- Top member of a stone saw's welded beam, 4732 mm long. It carries the ways on which the saw's carriage runs, and keeps them in oil.
- Below it is a box tube 152.4 mm wide, on the same centreline. End plates close both ends.
- Ways lie 78 mm either side of the centreline. Each has nine M8 screws from above, 470 mm apart, the row centred 20 mm left of the beam's middle.
- Shoes on the ways are 69.85 mm wide. The carriage's deck passes 106 mm above the trough's floor.
- Oil stands 32 mm deep and must be drained from below through an M12 x 1.5 plug.
- Two cover strips, 60 mm high, go on the front, flush with its top; each has seven M5 screws 338 mm apart. The strips are centred 1183 mm left and right.
- Carriage and head weigh 875 kg; slurry splashes from below.
- 60 a year.

The member must be an oil bath, a seat for the ways and part of the beam's depth at once. An S235 channel, 254 x 107.95 x 9.525 mm, does all three when sawn to length and welded open side up.

Its inner width is 235 mm. The shoes' outer edges reach 113 mm from the centreline, leaving 4.5 mm to each wall. The walls rise 98.4 mm above the floor: well over the oil, and 7.6 mm under the passing deck. They also add stiffness far from the beam's middle.

The ways sit almost over the side walls of the tube below, 78 mm against 76 mm, so the carriage's weight doesn't have to bend the floor much.

The floor has 18 M8 holes for the ways. They go right through it under the oil, so the screws must be set in sealant. The drain is 98 mm off centre, outside the tube, where a spanner can reach it. Fourteen M5 holes in the front wall take the strips.

The part in build123d (millimetres):

```python
"""Beam trough."""

from build123d import *

T19 = 19.05


def row(count, pitch, middle=0):
    return [middle + (k - (count - 1) / 2) * pitch for k in range(count)]


def grid(firsts, seconds):
    return [(a, b) for a in firsts for b in seconds]


def mid(size, middle=0):
    return middle - size / 2, middle + size / 2


STAND_X = 2500
WAY_SCREWS = row(9, 470, -20)
DRAIN_D = 12
BEAM_DRAIN = (2200, 98)
BEAM_W = 254
BEAM_TROUGH = (BEAM_W, 107.95, 9.525)
SADDLE_W = 230
SADDLE_IN, SADDLE_OUT = mid(SADDLE_W, STAND_X)
BEAM_L = 2 * (SADDLE_IN - T19)
BEAM_WAY_YS = row(2, 156)
BEAM_STRIP_H, BEAM_STRIP_XS, BEAM_STRIP_SCREWS = 60, row(2, BEAM_L / 2), row(7, 338)
ALONG = {"X": (1, 0, 0), "Y": (0, 1, 0), "Z": (0, 0, 1)}
CUT = Mode.SUBTRACT


def across(axis, at):
    return {"X": Plane.YZ.offset(at), "Y": Plane.XZ.offset(-at), "Z": Plane.XY.offset(at)}[axis]


def pull(sketch, axis, span, mode=Mode.ADD):
    extrude(across(axis, span[0]) * sketch, amount=span[1] - span[0], dir=ALONG[axis], mode=mode)


def slab(first, second, axis, span, corner=0, mode=Mode.ADD):
    with BuildSketch() as shape:
        with Locations((sum(first) / 2, sum(second) / 2)):
            Rectangle(abs(first[1] - first[0]), abs(second[1] - second[0]))
        if corner:
            fillet(shape.vertices(), corner)
    pull(shape.sketch, axis, span, mode)


def boss(d, axis, span, places=((0, 0),), mode=Mode.ADD):
    with BuildSketch() as shape:
        with Locations(*places):
            Circle(d / 2)
    pull(shape.sketch, axis, span, mode)


def holes(d, axis, span, places=((0, 0),)):
    boss(d, axis, span, places, CUT)


def channel(section, axis, span):
    width, height, wall = section
    slab(mid(width), (0, height), axis, span)
    slab(mid(width - 2 * wall), (wall, height), axis, span, mode=CUT)


with BuildPart() as p:
    channel(BEAM_TROUGH, "X", mid(BEAM_L))
    holes(8, "Z", (0, BEAM_TROUGH[2]), grid(WAY_SCREWS, BEAM_WAY_YS))
    holes(DRAIN_D, "Z", (0, BEAM_TROUGH[2]), [BEAM_DRAIN])
    holes(5, "Y", (-BEAM_W / 2, 0), [(x + a, BEAM_TROUGH[1] - BEAM_STRIP_H / 2) for x, a in grid(BEAM_STRIP_XS, BEAM_STRIP_SCREWS)])

result = p.part
```
